A robot's wrist turns between two cheeks of the forearm. A gear holds it on one side; this piece holds the bearing on the other.

Distances run outward from the seat in the cheek.
- Cheek: 51 H7 bore, 8 mm deep, with six M2.5 threads on 46 mm in its floor.
- Bearing: 6802 (15 × 24 × 5), pressed on the wrist's stub, from 1 to 6 mm. The gear alone fixes the wrist sideways, so the outer ring must be able to slide, lightly sprung by a wave washer that is 1.5 mm high as fitted and has a 19 mm bore.
- Two leads leave through the middle in a rubber grommet with a 16 mm head.
- The cheek's floor round it is at 14 mm. The same two leads run once loosely round the wrist's axis there and slide as it turns, so nothing may stand higher.

Radial load about 200 N. One per arm, 200 arms a year.

It is a plain ring with two fits that must be concentric, so I turn it from 7075-T6 bar and cut the 51 mm outside and the 24 mm bearing seat in one chucking.

The seat is 7.5 mm deep: 1 mm to the bearing, 5 for the bearing itself and 1.5 for the washer. Behind it a lip with a 19 mm hole backs the washer and lets the 16 mm grommet head through with 1.5 mm all round. The ring is 11 mm high, which makes the lip 3.5 mm thick. With the 2.5 mm screw heads on top it ends at 13.5 mm, just under the floor that the leads slide across.

The outside is 0.02 mm under its bore, so it slides in by hand over the bearing. Six M2.5 screws pass right through into the cheek. A load of 200 N is small for this section, so the fits and the room set every size.

The part in CadQuery (millimetres):

```python
"""Side support."""

import cadquery as cq

LEAD_IN = 0.5
FIT = 0.02
CLEAR = {2.5: 2.9, 3: 3.4, 4: 4.5, 5: 5.5, 8: 8.5}

# J5 reducer
FLANGE_D, FLANGE_H = 51, 11
PCD, SCREW, COUNT = 46, 2.5, 6

# 6802 wrist bearing
OUTSIDE, WIDTH, WASHER_BORE = 24, 5, 19
WAVE_FITTED = 1.5
J5_SEAT = 22
STUB_Y = 23


def side_support_shape():
    """Origin on its seat, z outward."""
    lip = STUB_Y + WIDTH + WAVE_FITTED - J5_SEAT
    return (
        cq.Workplane("XY")
        .circle((FLANGE_D - FIT) / 2)
        .extrude(FLANGE_H)
        .faces("<Z")
        .workplane()
        .cboreHole(WASHER_BORE, OUTSIDE, lip)
        .edges("<Z or >Z")
        .chamfer(LEAD_IN)
        # flange screws
        .faces(">Z")
        .workplane(origin=(0, 0, FLANGE_H))
        .polarArray(PCD / 2, 180 / COUNT, 360, COUNT)
        .hole(CLEAR[SCREW])
    )


result = side_support_shape()
```
